- Switch and battery spring of a coin-cell lamp; it carries 20 to 30 mA.
- Datum: lamp centre, z toward the button, x toward the LED.
- Held at (−10, ±4.4) on two 1.5 mm pegs, against a seat at z = 1.75. A screw post 3.6 mm wide stands at y = 0 from x = −10.2 outward.
- Cells: minus face 13 mm across, centred at x = −1, z = 0.1. It may lie 0.4 mm lower. It must be touched all the time.
- LED lead: the fixed contact, 0.5 mm wide, from x = 8.6 outward, top at z = 1.52. It is touched only when the button is pressed.
- Button: a soft pip, 2 mm across, at the centre, tip at z = 1.2. It needs lifting with about 0.8 N, and should light at 1.5 to 4 N.
- Life: 7,000 presses. Yearly number: 100,000.

Constant touch on the cells, a lifting force and a switched finger can all come from one strip: stainless spring steel 301, 0.2 mm thick, from a progressive die. The two 1.6 mm peg holes serve as pilots, and the root is notched round the screw post.

Two outer arms bend down to the minus face. They have about 1.2 mm of spring, so cells 0.4 mm lower are still pressed.

The tongue between them is flat when free. The pip holds it 0.7 mm down at its knee, which gives the lift. Beyond the knee a finger, 1.4 mm wide, rises to stand 1.0 mm above the LED's lead. The pip presses 4.5 mm from the bend and the finger touches at 14.1 mm, so the travel is multiplied by three.

Bends have an inside radius of 0.8 mm or more, at least four times the thickness. The slot roots are rounded at 1.9 mm, yet they are the most stressed place; their life is to be tested.

The part in CadQuery (millimetres):

```python
"""Contact, drawn as fitted: the pip holds the tongue down and the cells hold the arms up.

The die must make the free shape: tongue flat as far as the knee, ends of the arms about 1.2 lower than here.
"""

import math

import cadquery as cq

LAMP_D = 30
SHELL_H = 5.2
WALL = 1.2
CEILING = SHELL_H - WALL
CELL_H = 1.6
CELL_COUNT = 2
CELL_Z = -3.1
CELL_TOP = CELL_Z + CELL_COUNT * CELL_H
LED_X = 11.8
LEAD = 0.5
LEAD_PITCH = 2.54
CATHODE_END = 8.6
CONTACT_T, CONTACT_R, CONTACT_Z, ROOT_X, KNEE_X = 0.2, 0.8, 1.55, -5.5, 0.3  # the knee lies under the button's pip
TONGUE_SAG, CONTACT_GAP = 0.7, 1  # flat when free; 0.8 N at rest, 2.3 N to light
ARM_END = 1
FINGER_END, FINGER_W, LANE_W = 9.8, 1.4, 7.4
TONGUE = [(FINGER_END, FINGER_W / 2, 0.4), (-3, FINGER_W / 2, 3), (-7.7, 3.8, 1.9)]  # half outlines
ARM = [(-6, 7.3, 1.9), (ARM_END - 0.3, LANE_W / 2, 0.5), (ARM_END + 0.1, 5, 0.5), (-8.5, 9.4, 2)]
ROOT = [(-12.6, 3.8, 1), (-12.6, 2.2, 0.3), (-9.8, 2.2, 0.6)]
PEG_X = -10
PEG_PITCH = 8.8
PEG_HOLE = 1.6
KNEE_Z, CATHODE_TOP = CONTACT_Z - TONGUE_SAG, (LEAD_PITCH + LEAD) / 2
FINGER_SLOPE = (CATHODE_TOP + CONTACT_GAP - KNEE_Z) / (CATHODE_END - KNEE_X)
ARM_SLOPE = (CONTACT_Z - CELL_TOP) / (ARM_END - ROOT_X)


def rounded(corners):
    """A block as high as the shell's inside, from corners (x, y, radius)."""
    block = (
        cq.Workplane("XY", origin=(0, 0, -CEILING))
        .polyline([c[:2] for c in corners])
        .close()
        .extrude(2 * CEILING)
    )
    for x, y, radius in corners:
        block = block.edges(cq.selectors.NearestToPointSelector((x, y, 0))).fillet(radius)
    return block


def mirrored(half):
    """The corners of a whole outline, from those of its upper half."""
    return half + [(x, -y, radius) for x, y, radius in reversed(half)]


def bent(points, radius):
    """A path in XZ through points, its bends rounded."""
    points = [cq.Vector(*p) for p in points]
    path = cq.Workplane("XZ").moveTo(points[0].x, points[0].y)
    for before, corner, after in zip(points, points[1:], points[2:]):
        way_in, way_out = (corner - before).normalized(), (after - corner).normalized()
        setback = radius * math.tan(way_in.getAngle(way_out) / 2)
        start, end = corner - way_in * setback, corner + way_out * setback
        path = path.lineTo(start.x, start.y).tangentArcPoint((end.x, end.y), relative=False)
    return path.lineTo(points[-1].x, points[-1].y).wire()


def strip(lane, underside):
    """One bent lane of strip."""
    path = bent([(-LAMP_D / 2, CONTACT_Z), (ROOT_X, CONTACT_Z), *underside], CONTACT_R + CONTACT_T)
    return (
        cq.Workplane("YZ", origin=(-LAMP_D / 2, lane * LANE_W, CONTACT_Z + CONTACT_T / 2))
        .rect(LANE_W, CONTACT_T)
        .sweep(path)
    )


tongue = [(KNEE_X, KNEE_Z), (LED_X, KNEE_Z + FINGER_SLOPE * (LED_X - KNEE_X))]
arm = [(LED_X, CONTACT_Z - ARM_SLOPE * (LED_X - ROOT_X))]

# three bent lanes of strip, side by side
contact = strip(-1, arm).union(strip(0, tongue)).union(strip(1, arm))

pegs = (
    cq.Workplane("XY", origin=(0, 0, -CEILING))
    .pushPoints([(PEG_X, PEG_PITCH / 2), (PEG_X, -PEG_PITCH / 2)])
    .circle(PEG_HOLE / 2)
    .extrude(2 * CEILING)
)

result = contact.intersect(rounded(mirrored(TONGUE + ARM + ROOT))).cut(pegs)
```
